Inside a server's upper body, a wall stands before six fans. It locates them and supports the joint between two covers. 4,000 a year.

Datum: floor's top face, centreline, cover joint.
- Covers: underside 83.8 mm up; a conductive gasket 12 wide, squeezed to 2 mm, seals the joint from 16 to 205 mm each side
- Fan units: dropped in from above; front faces 31.8 behind the joint; centres at ±33.5, ±100.5 and ±167.5, 32.5 up; 60 mm fans
- Each unit's tooth: 12 wide, 1.2 proud, 73 to 75.8 up
- Floor holes: 3.3 mm at ±45 and ±189, 22.6 behind the joint
- Cover latch: an arm 26 wide on the centreline, running from ahead of the joint to behind the wall, dipping to 74 up
- Side walls: ±218.8; leave 13 mm there for cables

One bent sheet can be wall, foot and ledge together: 1.21 mm galvanised steel, punched on the turret press, with two bends.

Both flanges point forward. The rear face therefore stays flat, and the fan units drop down past it with 0.2 mm to spare.

The top flange lies 2 mm below the covers, the gasket's squeezed height. It reaches 9 mm ahead of the joint, so the 12 mm gasket sits on it with 3 mm over. The foot is 16 mm deep and takes four rivets.

Each fan draws air through an opening of 54 × 52 mm with 16 mm corners. Above it a window of 12.4 × 4 mm catches the unit's tooth, which reaches 1 mm into the sheet.

A notch 32 mm wide and 9 mm deep cuts through flange and wall for the latch's arm, and leaves it more than 1 mm below its lowest point. The wall is 410 mm wide, which leaves 13.8 mm at each side for cables.

The model, in FreeCAD:

```python
"""Cover ledge. The wall before the fans; its top flange carries the seam of the two covers.
The floor's top face is z = 178.21, the cover joint y = 155 and the centreline x = 0; y runs to the rear."""

import FreeCAD as App
import Part
from FreeCAD import Vector


def row(count, pitch, middle=0):
    return [middle + (i - (count - 1) / 2) * pitch for i in range(count)]


def grid(us, vs):
    return [(u, v) for u in us for v in vs]


T = 1.21
HEIGHT = 263.2
SEAM_Y = 155
DECK_Z = 177
GASKET_GAP = 2
FLOOR_Z = DECK_Z + T
WALL_TOP = HEIGHT - T
RIVET_HOLE = 3.3
MID_FAN_XS = row(6, 67)
MID_FAN_Y = 215
MID_FRAME = 65
MID_FAN_Z, FAN_WALL_GAP, FAN_WALL_X, MID_CATCH_Z = FLOOR_Z + MID_FRAME / 2, 28.4, 205, 254
FRONT_WALL_Y = MID_FAN_Y - FAN_WALL_GAP
FAN_WALL_RIVETS = grid((-189, -45, 45, 189), [FRONT_WALL_Y - 9])

y, top = FRONT_WALL_Y, WALL_TOP - GASKET_GAP


def bend_edges(shape, at_y):
    return [
        e for e in shape.Edges
        if abs(e.Length - 2 * FAN_WALL_X) < 1e-4
        and all(abs(v.Y - at_y) < 1e-4 for v in e.Vertexes)
    ]


profile = [
    (y - 16, FLOOR_Z),
    (y, FLOOR_Z),
    (y, top),
    (SEAM_Y - 9, top),
    (SEAM_Y - 9, top - T),
    (y - T, top - T),
    (y - T, FLOOR_Z + T),
    (y - 16, FLOOR_Z + T),
]
points = [Vector(-FAN_WALL_X, py, pz) for py, pz in profile]
wall = Part.Face(Part.makePolygon(points + points[:1])).extrude(Vector(2 * FAN_WALL_X, 0, 0))
wall = wall.makeFillet(T, bend_edges(wall, y - T))
wall = wall.makeFillet(2 * T, bend_edges(wall, y))

# the latch's way
latch_way = Part.makeBox(32, y - (SEAM_Y - 9), 9, Vector(-16, SEAM_Y - 9, top - 9))
wall = wall.cut(latch_way)

catches = [
    Part.makeBox(12.4, T, 4, Vector(x - 12.4 / 2, y - T, z - 4 / 2))
    for x, z in grid(MID_FAN_XS, [MID_CATCH_Z - 1.9])
]
wall = wall.cut(catches)

fan_windows = []
for x, z in grid(MID_FAN_XS, [MID_FAN_Z + 1]):
    window = Part.makeBox(54, T, 52, Vector(x - 54 / 2, y - T, z - 52 / 2))
    corners = [e for e in window.Edges if abs(e.Length - T) < 1e-4]
    fan_windows.append(window.makeFillet(16, corners))
wall = wall.cut(fan_windows)

rivet_holes = [
    Part.makeCylinder(RIVET_HOLE / 2, T, Vector(rx, ry, FLOOR_Z))
    for rx, ry in FAN_WALL_RIVETS
]
wall = wall.cut(rivet_holes)

result = wall
Part.show(result)
```
